Under a small quadcopter, a tie holds the lower ends of eight upright ribs together, each pulling outward with about 4.5 N at full thrust. Seen from the centre, the ribs lie on lines that start 37 mm out on the x and y axes and lean 55° to either side; along each line a toe 1.5 mm thick comes down at 25.5 to 30.9 mm, and the flank of a foot stands at 36.09 mm, and the tie must be held tight between the two, pressed on from below by hand and removable. From 1.5 mm below the shoulder that the tie seats against, each toe leans outward by 0.3 mm, to catch the tie's underside. A battery and the fingers that strap it need a 90 mm circle clear in the middle, the mass limit is 9 g, and 300 are needed a year.

A full disc would weigh about 24 g and block the battery, so the tie is a ring with a 104 mm bore, about 7 g in 1.5 mm PA6-GF30 sheet.

Each toe passes through a slot 1.6 mm wide. The rim outside it is 5.27 mm wide, against 5.19 mm between toe and foot, so 0.08 mm of interference holds it without play. For an even grip the edge must be square to both ribs of a pair. The four sides under the arms are therefore hollow, struck at 114.5 mm radius from the point where the two ribs' lines meet. The other four sides are straight, 120 mm across.

Slots, bore and outline are milled in one set-up, which keeps the rim's width true. The bearing end of each slot is square, with a relief to each side. Chamfers of 0.5 mm on the upper face catch the toes.

The model, in CadQuery:

```python
"""Ring."""

import math
import cadquery as cq

SHEET = 1.5                 # every plate and rib is routed from this one thickness
SLOT_W = SHEET + 0.1        # slots; SHEET is set to each lot as measured
GRIP = 0.04                 # interference at each face that bears: 0.08 between toe and foot
PLAY = 0.15                 # at faces that must not bear
RELIEF_R = 0.8              # reliefs and inside corners take a 1.5 mm cutter
LEAD_IN = 0.5               # chamfer on tabs and on the mouths of their slots
MOUTH_W = SLOT_W + 2 * LEAD_IN
BAR_ROOT = 37               # two bars, the lines that the ribs lie on, start here, midway between two arms
BAR_ANGLE = 55              # from there to the pad, closing on the arm by 10 degrees
BAR_CLOSING = math.sin(math.radians(BAR_ANGLE - 45))
APEX_R = BAR_ROOT * math.sin(math.radians(BAR_ANGLE)) / BAR_CLOSING     # an arm's two bars would meet so far from the centre
RING_BORE = 104
RING_FLATS = 120            # across the straight sides, and across the hollow ones under the arms
RING_SIDE_R = APEX_R - RING_FLATS / 2       # struck from the bars' apex, so that the edge is square to both ribs
RING_CORNER_R = 4
RIB_AT = 56.5               # along the bar from its root to the zero that the toe's back and front are measured from
PEG_BACK = -31
PEG_FRONT = -25.6
BARS = [
    cq.Location((0, 0, 0), (0, 0, 1), turn)
    * cq.Location((BAR_ROOT, 0, 0), (0, 0, 1), side * BAR_ANGLE)
    * cq.Location((RIB_AT, 0, 0))
    for turn in range(0, 360, 90)
    for side in (1, -1)
]
PEG_SLOT = (PEG_BACK - RELIEF_R, PEG_FRONT - GRIP)


def tab_slot(start, end):
    """A slot along x for a tab that reaches from start to end. The end is square, with a T-bone relief; the round start meets the tab's corners."""
    round_inset = math.sqrt(SLOT_W ** 2 - SHEET ** 2) / 2
    first, last = start + round_inset, end - RELIEF_R
    side = SLOT_W / 2
    return (
        cq.Workplane("XY")
        .moveTo(last - RELIEF_R, side)
        .lineTo(first, side)
        .threePointArc((first - side, 0), (first, -side))
        .lineTo(last - RELIEF_R, -side)
        .threePointArc((last, -side - RELIEF_R), (end, -side))
        .lineTo(end, side)
        .threePointArc((last, side + RELIEF_R), (last - RELIEF_R, side))
        .close()
        .extrude(SHEET)
    )


def slot_mouth(start, end):
    """A slot's chamfered mouth; the chamfer runs out before the ends, which stay square."""
    return (
        cq.Workplane("XY", origin=((start + end) / 2, 0, SHEET))
        .slot2D(end - start - 2 * PLAY, MOUTH_W)
        .extrude(-SHEET / 2, taper=45)
    )


ring = (
    cq.Workplane("XY")
    .rect(RING_FLATS, RING_FLATS)
    .extrude(SHEET)
    .polarArray(APEX_R, 45, 360, 4)
    .circle(RING_SIDE_R)
    .cutBlind(SHEET)
    .edges("|Z")
    .fillet(RING_CORNER_R)
    .faces(">Z")
    .workplane(origin=(0, 0, 0))
    .hole(RING_BORE)
)

peg_slot = tab_slot(*PEG_SLOT).val()
peg_mouth = slot_mouth(*PEG_SLOT).val()
for bar in BARS:
    # a slot for each toe; the rim outside it is gripped between toe and foot
    ring = ring.cut(cq.Workplane(obj=peg_slot.moved(bar)))
    # their mouths
    ring = ring.cut(cq.Workplane(obj=peg_mouth.moved(bar)))

result = ring
```
